- Ballast for a pool vacuum head, which would otherwise float. Each head has four: 240,000 a year.
- Wanted: at least 160 g each.
- It lies in a sealed, dry plastic box. Measured from the middle of the box floor, the room is 12.6 mm wide, 92.6 mm long and 20.6 mm high.
- Two plastic saddles, 40 mm either side of the middle, grip its sides. They stand 11.8 mm apart and may be crushed by about 0.1 mm a side.
- It carries no load but its own weight and knocks in handling.
- If the box ever leaks, corrosion must be delayed.

The room holds 24 cm³, so 160 g needs a density of about 6.7 g/cm³ even with no clearance. That rules out aluminium, and cast zinc, at about 6.7, would have to fill the room completely. Mild steel is the cheap answer.

A bar of 12 x 20 x 92 mm weighs 22.1 cm³ x 7.85 = 173 g and leaves 0.3 mm at each side and end. It is a stock flat, so sawing to length is the only shaping, and the ends stay square.

I take bright drawn bar to h11. At its smallest, 11.89 mm, it is still wider than the 11.8 mm between the saddles, so they grip it. Black bar varies too much for that.

Tumbling removes the saw burrs, which would scrape the plastic. Zinc plating is only a second defence, since the box keeps the steel dry.

The model, in CadQuery:

```python
"""Weight. Origin: the middle of the bar, 10 mm above the middle of the box floor; its length lies along y."""

import cadquery as cq

WEIGHT_WIDTH, WEIGHT_HEIGHT, WEIGHT_LENGTH = 12, 20, 92  # bright drawn flat 20 x 12, h11

weight = cq.Workplane("XY").box(WEIGHT_WIDTH, WEIGHT_LENGTH, WEIGHT_HEIGHT)

result = weight
```
